A modular leg prosthesis is aligned and locked on this piece, which stands on top of the foot's adapter. Heights are from the top rim of the adapter's recess, up positive.

- The leg's receiver grips it with four M8 set screws with 5.5 mm points. They need four flats that widen upward at 15 degrees, 17 mm across their upper edges, with the top at +12 mm.
- The receiver rides on the adapter's dome, 25 mm in spherical radius, and must tilt 7 degrees each way without touching anything else.
- The adapter offers a recess 22.7 mm wide and 1.5 mm deep, then an 18 mm H7 bore down to -17.5 mm.
- A 5 mm dowel crosses the bore at -12.4 mm.
- The screws pull upward with about 10 kN. The proof load adds a tilting moment of about 300 N m, shared with the dome.
- Screws are reset many times, in sweat and rain.
- Quantity: 1,500 a year.

Set screws bite into this part at every alignment, and it gets wet, so it is stainless steel 316. Cold-drawn bar yields at about 500 MPa without heat treatment. It is turned in two chuckings, and the four flats are milled on an indexer.

Each flat is plane over 8.8 mm, which gives the 5.5 mm points room to shift as the receiver tilts. The corners are turned to 20 mm across. Radii at the foot of the flats and at the neck ease the stress, which I estimate at 250 MPa; to be tested.

The collar fills the recess. Its top slopes at 15 degrees and stays inside the dome's sphere, so the receiver passes over it.

The stem is plain and 0.03 mm under the bore, which leaves a film for retaining compound. It ends 17 mm below the collar's rim and clears the bore's floor by 0.5 mm. The dowel hole is finished with the adapter, after bonding, so the two line up.

The part in FreeCAD (millimetres):

```python
"""Pyramid."""

import FreeCAD as App
import Part
from FreeCAD import Vector
from math import radians, sin, sqrt, tan

DOME_D, DOME_R = 40.5, 25  # seat of the standard four-screw pyramid receiver
COLLAR_D = 22.5
DOME_H = sqrt(DOME_R**2 - (COLLAR_D / 2) ** 2) - sqrt(DOME_R**2 - (DOME_D / 2) ** 2)
SOCKET_D = 18
LEAD_IN = 0.4
PYRAMID_H, PYRAMID_FLATS, PYRAMID_ANGLE = 12, 17.5, 15  # 17 across the flats' upper edges
PYRAMID_TOP_D, PYRAMID_NECK_D, PYRAMID_NECK_R = 20, 16.5, 2
PYRAMID_FLAT_LENGTH, PYRAMID_ROOT_R = 10.8, 1.5  # 8.8 of it is plane, for the 5.5 points of the receiver's M8 set screws
PYRAMID_FACE_D, PYRAMID_BEVEL, PYRAMID_TOP_R = 14, 1, 0.8
COLLAR_T = 1.5  # sunk in the dome; its top slopes inside the dome's sphere, so that the receiver tilts 7 degrees over it
PYRAMID_HOLE_D, PYRAMID_SINK_D = 7, 10
PYRAMID_HOLE_DEPTH = 5
STEM_D, STEM_LENGTH, STEM_ROOT_R = SOCKET_D - 0.03, 17, 0.8  # plain, and bonded in the socket
PIN_D = 5
PIN_DOWN = 4.7


def pyramid_profile():
    """Half section of the pyramid as turned: head, collar and stem."""
    stem, rim = STEM_D / 2, COLLAR_D / 2
    neck = PYRAMID_NECK_D / 2, (rim - PYRAMID_NECK_D / 2) * tan(radians(PYRAMID_ANGLE))
    top, shoulder = (PYRAMID_TOP_D / 2, PYRAMID_H - PYRAMID_BEVEL), (stem, -COLLAR_T)
    corners = [(0, -STEM_LENGTH), (stem - LEAD_IN, -STEM_LENGTH), (stem, LEAD_IN - STEM_LENGTH), shoulder, (rim, -COLLAR_T), (rim, 0),
               neck, top, (PYRAMID_FACE_D / 2, PYRAMID_H), (0, PYRAMID_H)]
    radii = {shoulder: STEM_ROOT_R, neck: PYRAMID_NECK_R, top: PYRAMID_TOP_R}
    points = [Vector(x, 0, z) for x, z in corners]
    edges, end = [], points[0]
    for i in range(1, len(points)):
        point, radius = points[i], radii.get(corners[i])
        if radius is None:
            edges.append(Part.LineSegment(end, point).toShape())
            end = point
            continue
        back = (points[i - 1] - point).normalize()
        ahead = (points[i + 1] - point).normalize()
        half = back.getAngle(ahead) / 2
        first = point + back * (radius / tan(half))
        middle = point + (back + ahead).normalize() * (radius / sin(half) - radius)
        last = point + ahead * (radius / tan(half))
        edges.append(Part.LineSegment(end, first).toShape())
        edges.append(Part.Arc(first, middle, last).toShape())
        end = last
    edges.append(Part.LineSegment(end, points[0]).toShape())
    return Part.Face(Part.Wire(edges))


def make_pyramid():
    pyramid = pyramid_profile().revolve(Vector(0, 0, 0), Vector(0, 0, 1), 360)

    flat = Part.makeBox(PYRAMID_TOP_D, 2 * COLLAR_D, PYRAMID_TOP_D, Vector(0, -COLLAR_D, -PYRAMID_FLAT_LENGTH))
    root = [e for e in flat.Edges if e.CenterOfMass.distanceToPoint(Vector(0, 0, -PYRAMID_FLAT_LENGTH)) < 0.01]
    flat = flat.makeFillet(PYRAMID_ROOT_R, root)
    place = App.Placement(Vector(PYRAMID_FLATS / 2, 0, PYRAMID_H), App.Rotation(Vector(0, 1, 0), PYRAMID_ANGLE))
    flat = flat.transformed(place.toMatrix())
    for turn in range(0, 360, 90):
        pyramid = pyramid.cut(flat.rotated(Vector(0, 0, 0), Vector(0, 0, 1), turn))

    face, down = Vector(0, 0, PYRAMID_H), Vector(0, 0, -1)
    pyramid = pyramid.cut(Part.makeCylinder(PYRAMID_HOLE_D / 2, PYRAMID_HOLE_DEPTH, face, down))
    sink_depth = (PYRAMID_SINK_D - PYRAMID_HOLE_D) / 2
    pyramid = pyramid.cut(Part.makeCone(PYRAMID_SINK_D / 2, PYRAMID_HOLE_D / 2, sink_depth, face, down))

    pin = Part.makeCylinder(PIN_D / 2, COLLAR_D, Vector(-COLLAR_D / 2, 0, -DOME_H - PIN_DOWN), Vector(1, 0, 0))
    return pyramid.cut(pin).removeSplitter()


result = make_pyramid()
Part.show(result)
```
